- Supports the lower end of a coil spring and sets its force, and so the tension of a drive chain.
- It moves along a fixed M8 screw (pitch 1.25 mm) when an operator turns it on site, often in wet gloves.
- Spring: 16 mm outside diameter, 2.5 mm wire, pushing with up to 450 N. It must stay centred on the screw.
- Datum: the screw's pivot pin. The seat's underside works from 13.5 to 33.5 mm above it.
- Below, the ears round the pivot reach 12.5 mm above the pin.
- At the sides, levers pass 31 mm from the screw's axis. With the chain tensioned, their undersides there are 48 mm above the pin. Behind the screw, from about 41 mm off its axis, the levers and the reducer between them reach down to about the pin's height.
- Grit and spray; 100 a year.

This is a round nut with a cup on top. Turning it from 303 bar forms everything but the two holes in its rim, and the steel stands up to the spray.

The diameter of 32 mm gives fingers a grip and leaves 15 mm to the levers on each side. When the spring is too stiff for fingers, a 4 mm bar enters either of two opposite holes in the rim. They are 8 mm deep and stop 4 mm short of the thread. They are drilled 4.3 mm, as a 4.0 mm hole would leave the bar no play, and none for grit. Tilted by that play, the bar's top is at most about 40 mm above the pin where it meets the levers, so it passes under the levers at the sides and can swing through the front, from one side to the other: the half turn that brings the other hole round. Behind the screw, the levers and the reducer block a bar that reaches over 41 mm from the axis. The rim is rounded to 2 mm for the hand.

A cup of 16.6 mm diameter, 1 mm deep, keeps the 16 mm spring central. It lies in a low 21 mm boss. Below the cup, 8 mm of M8 thread remains, one full diameter. One turn moves the seat 1.25 mm, so the 20 mm range takes 16 turns.

The model, in FreeCAD:

```python
"""Spring seat. Its underside, not the pivot pin, is z = 0; the cup is on top."""

import FreeCAD as App
import Part
from FreeCAD import Vector

SEAT_D = 32
SEAT_T = 7.5
SEAT_R = 2
SEAT_BOSS_D = 21
SEAT_BOSS = 1.5
SEAT_CUP_D = 16.6
SEAT_CUP = 1
TOMMY_D = 4.3  # a 4 mm bar, with play for grit
TOMMY_DEEP = 8


def rod(diameter, start, end, plane=App.Placement()):
    """A round bar along a plane's normal."""
    normal = plane.Rotation.multVec(Vector(0, 0, 1))
    return Part.makeCylinder(diameter / 2, end - start, plane.multVec(Vector(0, 0, start)), normal)


seat = rod(SEAT_D, 0, SEAT_T)
seat = seat.makeFillet(SEAT_R, [e for e in seat.Edges if isinstance(e.Curve, Part.Circle)])
top = SEAT_T + SEAT_BOSS
seat = seat.fuse(rod(SEAT_BOSS_D, 0, top)).removeSplitter()
seat = seat.cut(rod(8, 0, top))
seat = seat.cut(rod(SEAT_CUP_D, top - SEAT_CUP, top))  # the cup centres the spring
for angle in (90, -90):
    side = App.Placement(Vector(0, 0, SEAT_T / 2), App.Rotation(Vector(0, 1, 0), angle))
    seat = seat.cut(rod(TOMMY_D, SEAT_D / 2 - TOMMY_DEEP, SEAT_D, side))

result = seat
Part.show(result)
```
